The back of a stretch-cloth half-finger glove has an opening that frays and pulls out of shape when the glove is drawn on. Finish its edge. Datum: middle of the cuff edge, y toward the fingers. The opening's sides run from (-34, 42) to (-36, 76) and from (10, 40) to (8, 62); its upper edge joins them, with corner radii of 10 mm at the first and 12 mm at the second. Its lower edge runs from (-34, 42) to (-26, 40) and from (-22, 40) to (10, 40), with corner radii of 5 and 6 mm where it meets the sides; the 4 mm gap between runs on as a slit to the cuff edge. A wrist tab covers everything below y = 40 on the same outer face, and must lie flat and lift freely. Only hand pull loads the edge. It is sewn on a flat-bed machine before the glove is closed. 30,000 a year.

A straight tape would have to be eased round two corners by hand. I cut the binding to shape instead, as a flat U that is laid on and stitched. It is 1 mm jersey, which stretches with the cloth beneath it and adds little thickness on the back of the hand. The inner edge follows the opening's upper edge, and its sides down to about y = 47, and the band is 4 mm wide, room for a line of stitches. The outer corners have radii of 14 and 16 mm, 4 mm more than the inner ones, so the width stays even round the bends. Both legs end at y = 41, 1 mm short of the wrist tab, so the tab lies flat and nothing catches when it is lifted. The U alone would leave the opening's lower corners, its lower edge and both sides of the slit raw, about 120 mm of cloth that can fray. A band there would run under the tab and raise it by 1 mm, so I have these edges overcast instead, with a zigzag 3 mm wide, from y = 50 on each leg round the corner, along the lower edge and down the slit to the cuff edge. The slit opens instead of stretching, so the thread need only stop the fraying. The zigzag is sewn after the binding and before the tab, and adds only thread under the tab. It takes a flat-bed machine that sews zigzag, and about 130 mm of stitching a glove.

CAD program (build123d, mm):

```python
"""Opening binding. Origin at the middle of the cuff edge, x toward the little finger, y toward the fingers; the face at z = 1 is sewn to the glove's back."""

import math
from collections import namedtuple
from build123d import *

JERSEY_T = 1
TAB_L = 40


def outline(corners):
    """A face through corners (x, y) or (x, y, radius)."""
    with BuildSketch(mode=Mode.PRIVATE) as sketch:
        with BuildLine():
            Polyline(*[c[:2] for c in corners], close=True)
        make_face()
        for x, y, radius in (c for c in corners if len(c) == 3):
            fillet(sketch.vertices().sort_by_distance((x, y, 0))[0], radius)
    face = sketch.face()
    return face if face.normal_at().Z > 0 else -face


Pattern = namedtuple("Pattern", "corners thickness wings holes", defaults=((), ()))


def wrapped(bend, t, share=1.0):
    """The move that takes the flat blank, so far into the bend, to its wrapped place."""
    centre = bend.start + Vector(0, 0, t + bend.radius if bend.angle > 0 else -bend.radius)
    turn = Location((0, 0, 0), bend.way.cross(Vector(0, 0, 1)), bend.angle * share)
    return Pos(centre) * turn * Pos(-centre - bend.way * bend.length * share)


def beyond(bend, near, far, reach=400):
    side = bend.way.cross(Vector(0, 0, 1)) * reach
    a, b = bend.start + bend.way * near, bend.start + bend.way * far
    return Face(Wire.make_polygon([a - side, a + side, b + side, b - side]))


BACK_OPENING = [(-34, TAB_L + 2, 5), (-36, 76, 10), (8, 62, 12), (10, TAB_L, 6)]
# From y = 50 on each leg to the cuff edge, the opening and its slit are overcast with a zigzag 3 wide, which leaves the tab flat
OPENING_BINDING = Pattern([(14, TAB_L + 1), (12, 65, 16), (-40, 81.5, 14), (-38, TAB_L + 1), (-34, TAB_L + 1), *BACK_OPENING[1:3], (10, TAB_L + 1)], JERSEY_T)
pattern = OPENING_BINDING

t, blank = pattern.thickness, outline(pattern.corners)
for hole in pattern.holes:
    blank = (blank - outline(hole)).face()
up = Vector(0, 0, t)
with BuildPart(mode=Mode.PRIVATE) as piece:
    base = blank.cut(*[beyond(bends[0], 0, 400) for bends in pattern.wings]) if pattern.wings else blank
    if base.faces():
        extrude(base.faces(), t, dir=(0, 0, 1))
    for bends in pattern.wings:
        place = Location()
        for bend, following in zip(bends, [*bends[1:], None]):
            side, count, sections = bend.way.cross(Vector(0, 0, 1)), 8 * math.ceil(bend.length / 10), []
            for share in (k / count for k in range(count + 1)):
                middle = bend.start + bend.way * bend.length * share
                ends = blank.intersect(Edge.make_line(middle - side * 400, middle + side * 400)).vertices().sort_by(Axis(middle, side))
                a, b = Vector(ends[0]), Vector(ends[-1])
                sections.append(place * wrapped(bend, t, share) * Face(Wire.make_polygon([a, b, b + up, a + up])))
            for k in range(0, count, 8):
                loft(sections[k:k + 9])
            place *= wrapped(bend, t)
            for face in blank.cut(beyond(bend, -400, bend.length), *[beyond(following, 0, 400)] if following else []).faces():
                add(place * Solid.extrude(face, up))

result = piece.part
```
